The frame of a 92 mm server fan guides the air and carries the motor. Datum: fan axis and exhaust face.
- Outline 92 x 92 x 38 mm; 4.4 mm holes on an 82.5 mm square, through 3 mm of material for rubber ties.
- Rotor: nine blades to 43.4 mm radius, lowest edge at 9.2 mm; hub rim 22.6 mm radius, at 8.5 mm.
- Brass tube, 10.5 mm across, from 3 to 24 mm, knurled inside the frame's sleeve, to be held for life. The stator slides over it down to 11 mm.
- Circuit board: 41 mm disc with a 14 mm hole, 1.2 mm thick, underside at 4.4 mm; a 2 mm keying hole at 17.8 mm radius, 235°.
- Four 1.3 mm leads leave at 207° and must survive a tug.
- A latch pad beside the -x face, 0.5 mm outside it at y = 38 and 12.5 to 30.5 mm high, must stop after 5 to 6 mm.
- 7,500 rpm, 45 °C air, UL 94 V-0, 100,000 a year.

Blade clearance needs a stiff frame that keeps its shape beside a warm motor, hence PBT-GF30 V0. It is injection moulded round the brass tube, which saves a joint and centres the tube. The plastic fills the tube's knurl, so it can neither turn nor slide out.

The bore is 44 mm in radius at the exhaust and opens by 0.5° draft, which leaves 0.7 to 0.9 mm at the blade tips. The inlet flares over its last 4 mm. Two slides form the waist between the flanges, which thin from 3.5 to 3 mm outwards, which gives the latch pad room to swing. A web with a slanted end stops it after about 5.6 mm.

Seven struts hold the motor seat. Seven and nine share no factor, so blades do not pass struts together. Their tops are 2.2 mm below the blades.

The seat is a tray with a ledge and a post for the board, and the post's 1.8 mm peg keys it. Under the one wide strut, a 6.4 mm channel takes the leads over two keepers and under a bar, so a tug ends there. Windows above the keepers let the core reach them.

CAD program (FreeCAD, mm):

```python
"""Fan frame. The fan's axis is z; the exhaust face lies at z = 4 (PLATE), so each z is 4 mm more than the brief's height."""

import math
import FreeCAD as App
import Part
from FreeCAD import Vector

FAN, FAN_H, HOLES, HOLE = 92, 38, 82.5, 4.4
DRAFT = 0.5
SLOPE = math.tan(math.radians(DRAFT))
RIB_SLOPE = math.tan(math.radians(1))
PLATE = 4
TOP = FAN_H + 2 * PLATE
LATCH_ROOT = 6
PAD_IN = -46.5
LATCH_PIVOT = LATCH_ROOT + 1
LATCH_SWING = 10.5
WIRE = 1.3  # 22 AWG
FLANGE, SHROUD_R, BORE_R, FLARE_R, FLARE_H = 3.5, 45.8, 44, 49, 4
HUB_R, SHELL = 22.6, 1.5
STRUTS, STRUT_TOP = 7, 11.5
CHANNEL_ANGLE, CHANNEL_W, CHANNEL_TOP, CHANNEL_R = 207, 6.4, 8, (14, 55)
KEEPERS, KEEPER_W, KEEPER_T, PINCH_BAR = (29, 37), 3, 1.2, 33  # radii along the channel, and sizes
POCKET_R = 8
STOP_Y, STOP_T = 38, 1.6
TUBE_D = 10.5
TUBE_Z = 7
CORE_Z = 15
BOARD_HOLE = 14
BOARD_Z = 8.4
BOARD_T = 1.2
KEY_AT, KEY_HOLE = (17.8 * math.cos(math.radians(235)), 17.8 * math.sin(math.radians(235))), 2

ORIGIN, X, Z = Vector(0, 0, 0), Vector(1, 0, 0), Vector(0, 0, 1)


def polygon_face(points):
    return Part.Face(Part.makePolygon(points + points[:1]))


def block(length, width, height):
    """A box that stands centred on the origin."""
    return Part.makeBox(length, width, height, Vector(-length / 2, -width / 2, 0))


def wedge(length, width, top_length, top_width, height):
    """A block whose top differs in size from its foot."""
    x, y, top_x, top_y = length / 2, width / 2, top_length / 2, top_width / 2
    return Part.makeWedge(-x, 0, -y, -top_y, -top_x, x, height, y, top_y, top_x).rotated(ORIGIN, X, 90)


def rib(length, width, height):
    """A block that narrows upwards by its draft."""
    inset = 2 * height * RIB_SLOPE
    return wedge(length, width, length - inset, width - inset, height)


def round_wedge(length, width, radius, top_radius, height):
    """A drafted block with conical corners; length and width are taken between the axes of the corners."""
    parts = [
        wedge(length + 2 * radius, width, length + 2 * top_radius, width, height),
        wedge(length, width + 2 * radius, length, width + 2 * top_radius, height),
    ]
    for i, (x, y) in enumerate([(1, 1), (-1, 1), (-1, -1), (1, -1)]):
        corner = Part.makeCone(radius, top_radius, height, ORIGIN, Z, 90)
        parts.append(corner.rotated(ORIGIN, Z, 90 * i).translated(Vector(x * length / 2, y * width / 2, 0)))
    return parts[0].multiFuse(parts[1:]).removeSplitter()


def waist(radius, reach=62):
    """The room between the fan's flanges, which widens to either side; at the inlet it follows the flare, one wall away."""
    half = FAN_H / 2 - FLANGE
    inlet = Part.makeCone(radius - 0.2, radius - 0.2 + FLARE_R - BORE_R, FLARE_H, Vector(0, 0, PLATE + FAN_H - 1 - FLARE_H))
    outline = [(0, -half), (reach, -half - 0.7), (reach, half + 0.7), (0, half), (-reach, half + 0.7), (-reach, -half - 0.7)]
    room = polygon_face([Vector(x, -reach, TOP / 2 + z) for x, z in outline]).extrude(Vector(0, 2 * reach, 0))
    return room.cut(Part.makeCylinder(radius, TOP)).cut(inlet)


def along_channel(shape, r, side, z):
    """Moves a shape to height z, at radius r along the wire channel and side across it."""
    return shape.translated(Vector(r, side, z)).rotated(ORIGIN, Z, CHANNEL_ANGLE)


def wire_channel():
    height = CHANNEL_TOP - PLATE
    channel = round_wedge(CHANNEL_R[1] - CHANNEL_R[0] - 2, CHANNEL_W - 2, 1, 1 - height * RIB_SLOPE, height)
    return along_channel(channel, sum(CHANNEL_R) / 2, 0, PLATE)


def keeper_windows():
    """The rooms over the two wire keepers, which reach across the channel from opposite sides."""
    height = STRUT_TOP - PLATE
    window = round_wedge(KEEPER_W, CHANNEL_W - WIRE, 0, height * RIB_SLOPE, height)
    return [along_channel(window, r, side * WIRE / 2, PLATE + KEEPER_T) for r, side in zip(KEEPERS, (-1, 1))]


top = PLATE + FAN_H
flare = block(2 * BORE_R + 1.2, 2 * BORE_R + 1.2, 20).translated(Vector(0, 0, top - 10))
flare = flare.common(Part.makeCone(BORE_R, FLARE_R, FLARE_H, Vector(0, 0, top - FLARE_H)))

frame = block(FAN, FAN, FAN_H).translated(Vector(0, 0, PLATE))
frame = frame.makeFillet(4, [e for e in frame.Edges if e.BoundBox.ZLength > 1])
frame = frame.makeChamfer(0.5, [e for e in frame.Edges if e.BoundBox.ZLength < 0.001])
for x in (-HOLES / 2, HOLES / 2):
    for y in (-HOLES / 2, HOLES / 2):
        frame = frame.cut(Part.makeCylinder(HOLE / 2, FAN_H + 2, Vector(x, y, PLATE - 1)))
frame = frame.cut(waist(SHROUD_R))

# a web whose slanted end stops the latch's pad
ends = [(PAD_IN - 0.1 + (y - LATCH_PIVOT) * math.tan(math.radians(LATCH_SWING)), y) for y in (STOP_Y + STOP_T / 2, STOP_Y - STOP_T / 2)]
outline = [*ends, (-HUB_R, STOP_Y - STOP_T / 2 - 0.2), (-HUB_R, STOP_Y + STOP_T / 2 + 0.2)]
web = polygon_face([Vector(x, y, PLATE + FLANGE / 2) for x, y in outline]).extrude(Vector(0, 0, FAN_H - FLANGE))
bore = Part.makeCone(BORE_R, BORE_R + FAN_H * SLOPE, FAN_H, Vector(0, 0, PLATE))
frame = frame.fuse(web).cut(bore).cut(flare)

# motor seat: a tray for the board, and a sleeve that is moulded round the bearing tube
floor, sleeve, sleeve_top = PLATE + SHELL, BOARD_HOLE / 2 - 0.1, CORE_Z - 0.3
profile = [
    (POCKET_R, PLATE), (HUB_R, PLATE), (HUB_R - 0.1, STRUT_TOP), (HUB_R - SHELL + 0.1, STRUT_TOP), (HUB_R - SHELL, floor), (POCKET_R + SHELL, floor),
    (POCKET_R + SHELL, BOARD_Z), (sleeve, BOARD_Z), (sleeve - 0.1, sleeve_top), (TUBE_D / 2, sleeve_top), (TUBE_D / 2, TUBE_Z), (POCKET_R, TUBE_Z),
]
seat = polygon_face([Vector(r, 0, z) for r, z in profile]).revolve(ORIGIN, Z, 360)
# a post carries the board beside its leads, and its peg keys the motor
post = Part.makeCone(1.7, 1.6, BOARD_Z - floor, Vector(*KEY_AT, floor))
peg = Part.makeCylinder(KEY_HOLE / 2 - 0.1, BOARD_Z + BOARD_T + 0.4 - floor, Vector(*KEY_AT, floor))
frame = frame.fuse(seat).fuse(post).fuse(peg)

# struts; the wide one carries the wires underneath
length = BORE_R + 1 - HUB_R + 0.6
strut = rib(length, 1.8, STRUT_TOP - PLATE - 0.5).translated(Vector(HUB_R - 0.6 + length / 2, 0, PLATE))
struts = [strut.rotated(ORIGIN, Z, CHANNEL_ANGLE + i * 360 / STRUTS) for i in range(1, STRUTS)]
wide_strut = along_channel(
    rib(length, CHANNEL_W + 2 * SHELL, CHANNEL_TOP + SHELL - PLATE),
    HUB_R - 1.2 + length / 2, 0, PLATE,
)
frame = frame.multiFuse(struts).fuse(wide_strut).cut(wire_channel())

# the leads weave over two keepers and under a bar between them, which takes a pull off their solder joints
keeper = block(KEEPER_W, CHANNEL_W - WIRE + 0.2, KEEPER_T)
keepers = [along_channel(keeper, r, side * (WIRE + 0.2) / 2, PLATE) for r, side in zip(KEEPERS, (-1, 1))]
pinch_bar = along_channel(block(SHELL, CHANNEL_W, CHANNEL_TOP - PLATE - 2), PINCH_BAR, 0, PLATE + 2)
frame = frame.multiFuse(keepers).fuse(pinch_bar)
for window in keeper_windows():
    frame = frame.cut(window)

result = frame.removeSplitter()
Part.show(result)
```
